Service door for a kiosk's electronics bay, in a public hall; it is also the only air intake. One each, 300 a year.

Datum: the opening's middle, on the bay's back face; x to the right seen from the front, z up.
- Opening: 644 x 443 mm. The bay is 676 mm wide.
- Hinge leaves lie on the door's outside, 8.6 mm behind the bay, with M4 screws at x 313.5, z ±150 and ±180.
- Two cam locks at x -290, z ±135: 19 mm body with 16 mm flats.
- Foam seal, 8 mm wide and 10 mm thick, glued inside.
- Filter on four M3 standoffs at (65 ±215, -158.5 ±28); the hot parts lie behind it.
- Three retaining hooks are spot-welded inside, near the side edges. One M4 earth stud.

Air: about 15 l/s. No gap may exceed 5 mm.

The hinges fix the outer face 8.6 mm off the bay, so a shallow pan fits: 1.2 mm DC01, laser-cut, with four edges bent in to 7.8 mm depth. The rims stop 0.8 mm short of the bay, hide the seal and stiffen the sheet. The foam is squeezed from 10 to 7.4 mm.

At 675 x 467 mm the pan laps the opening by 12 mm above and below and by 15.5 mm at each side, room for the seal.

Air enters through 45 slots of 4 x 50 mm at 9 mm pitch, centred between the filter's standoffs. Their 88 cm² pass 15 l/s at 1.7 m/s.

Lock holes have two flats, so the bodies cannot turn with the key. Hinge and filter holes take pressed-in nuts and standoffs, which need no access from the other side. Hooks are welded on before powder coating.

The part in FreeCAD (millimetres):

```python
"""Rear door. Hinged at one side and locked at the other, where the keys serve as its handles. Its origin is in the middle of its outer face."""

import math

import FreeCAD as App
import Part
from FreeCAD import Vector

CLINCH_HOLE = {3: 4.2, 4: 5.4}
STANDOFF_HOLE = 4.2
BAY_W = 676
BAY_T = 1.2
OPENING_Z = 202
OPENING_TOP = 645
DOOR_W, DOOR_D, DOOR_LAP = BAY_W - 1, 7.8, 12
DOOR_Z, DOOR_H = (OPENING_Z + OPENING_TOP) / 2, OPENING_TOP - OPENING_Z + 2 * DOOR_LAP
HINGE_SPAN = 330
HINGE_R = 4.5
HINGE_HOLE, HINGE_PITCH = 29, 30  # from the pin, and apart
LOCK_X = -290
LOCK_SPAN = 270
LOCK_D = 19
LOCK_AF = 16
HINGE_X = BAY_W / 2 + HINGE_R
VENT_W, VENT_L, VENT_PITCH, VENT_COUNT = 4, 50, 9, 45
INTAKE_X, INTAKE_Z = 65, 265  # behind both supplies, the host and the graphics card
FILTER_W = 410
FILTER_H = 76
FILTER_RIM = 20
FILTER_SCREWS = [(x * (FILTER_W + FILTER_RIM) / 2, z * (FILTER_H / 2 - 10)) for x in (-1, 1) for z in (-1, 1)]


def above(points, z0):
    return [(x, z - z0) for x, z in points]


SIDES = (-1, 1)
HINGES = [(HINGE_X, DOOR_Z + s * HINGE_SPAN / 2) for s in SIDES]
DOOR_LEAF_SCREWS = [(x - HINGE_HOLE, z + s * HINGE_PITCH / 2) for x, z in HINGES for s in SIDES]
EARTH_SPOT = {"door": (280, 400)}


def line(a, b):
    return Part.makeLine(Vector(*a), Vector(*b))


def arc(a, b, c):
    return Part.Arc(Vector(*a), Vector(*b), Vector(*c)).toShape()


def folded(width, depth, length, t):
    """A sheet with both sides bent to the front, the inside radius one thickness. It runs along z, with its middle at the origin."""
    x, z = width / 2, -length / 2
    c = x - 2 * t  # centre of the bend
    k = math.sqrt(0.5)
    outer, inner = 2 * t, t
    section = Part.Wire([
        line((-x, -depth, z), (-x, -2 * t, z)),
        arc((-x, -2 * t, z), (-c - k * outer, -2 * t + k * outer, z), (-c, 0, z)),
        line((-c, 0, z), (c, 0, z)),
        arc((c, 0, z), (c + k * outer, -2 * t + k * outer, z), (x, -2 * t, z)),
        line((x, -2 * t, z), (x, -depth, z)),
        line((x, -depth, z), (x - t, -depth, z)),
        line((x - t, -depth, z), (x - t, -2 * t, z)),
        arc((x - t, -2 * t, z), (c + k * inner, -2 * t + k * inner, z), (c, -t, z)),
        line((c, -t, z), (-c, -t, z)),
        arc((-c, -t, z), (-c - k * inner, -2 * t + k * inner, z), (-x + t, -2 * t, z)),
        line((-x + t, -2 * t, z), (-x + t, -depth, z)),
        line((-x + t, -depth, z), (-x, -depth, z)),
    ])
    return Part.Face(section).extrude(Vector(0, 0, length))


def holes(t, *groups):
    """Round holes, each group a diameter and its places."""
    return [Part.makeCylinder(d / 2, 3 * t, Vector(x, t, z), Vector(0, -1, 0)) for d, places in groups for x, z in places]


def vents(x, z, t):
    r, h = VENT_W / 2, (VENT_L - VENT_W) / 2
    slot = Part.Wire([
        line((-r, t, -h), (-r, t, h)),
        arc((-r, t, h), (0, t, h + r), (r, t, h)),
        line((r, t, h), (r, t, -h)),
        arc((r, t, -h), (0, t, -h - r), (-r, t, -h)),
    ])
    vent = Part.Face(slot).extrude(Vector(0, -3 * t, 0))
    return [vent.translated(Vector(x + (i - (VENT_COUNT - 1) / 2) * VENT_PITCH, 0, z)) for i in range(VENT_COUNT)]


def double_d(x, z, d, flats, t):
    r, h = d / 2, flats / 2
    w = math.sqrt(r ** 2 - h ** 2)
    outline = Part.Wire([
        line((x - w, t, z + h), (x + w, t, z + h)),
        arc((x + w, t, z + h), (x + r, t, z), (x + w, t, z - h)),
        line((x + w, t, z - h), (x - w, t, z - h)),
        arc((x - w, t, z - h), (x - r, t, z), (x - w, t, z + h)),
    ])
    return Part.Face(outline).extrude(Vector(0, -3 * t, 0))


t = BAY_T
door = folded(DOOR_W, DOOR_D, DOOR_H - 4 * t, t)
ends = folded(DOOR_H, DOOR_D, DOOR_W - 4 * t, t)
ends.Placement = App.Placement(Vector(0, 0, 0), App.Rotation(Vector(0, 1, 0), 90))
door = door.fuse(ends).removeSplitter()

cuts = [double_d(LOCK_X, s * LOCK_SPAN / 2, LOCK_D + 0.2, LOCK_AF + 0.2, t) for s in SIDES]
cuts += vents(INTAKE_X, INTAKE_Z - DOOR_Z, t)
cuts += holes(t, (STANDOFF_HOLE, [(INTAKE_X + x, INTAKE_Z + z - DOOR_Z) for x, z in FILTER_SCREWS]),
              (4, above([EARTH_SPOT["door"]], DOOR_Z)),
              (CLINCH_HOLE[4], above(DOOR_LEAF_SCREWS, DOOR_Z)))
door = door.cut(cuts)

result = door
Part.show(result)
```
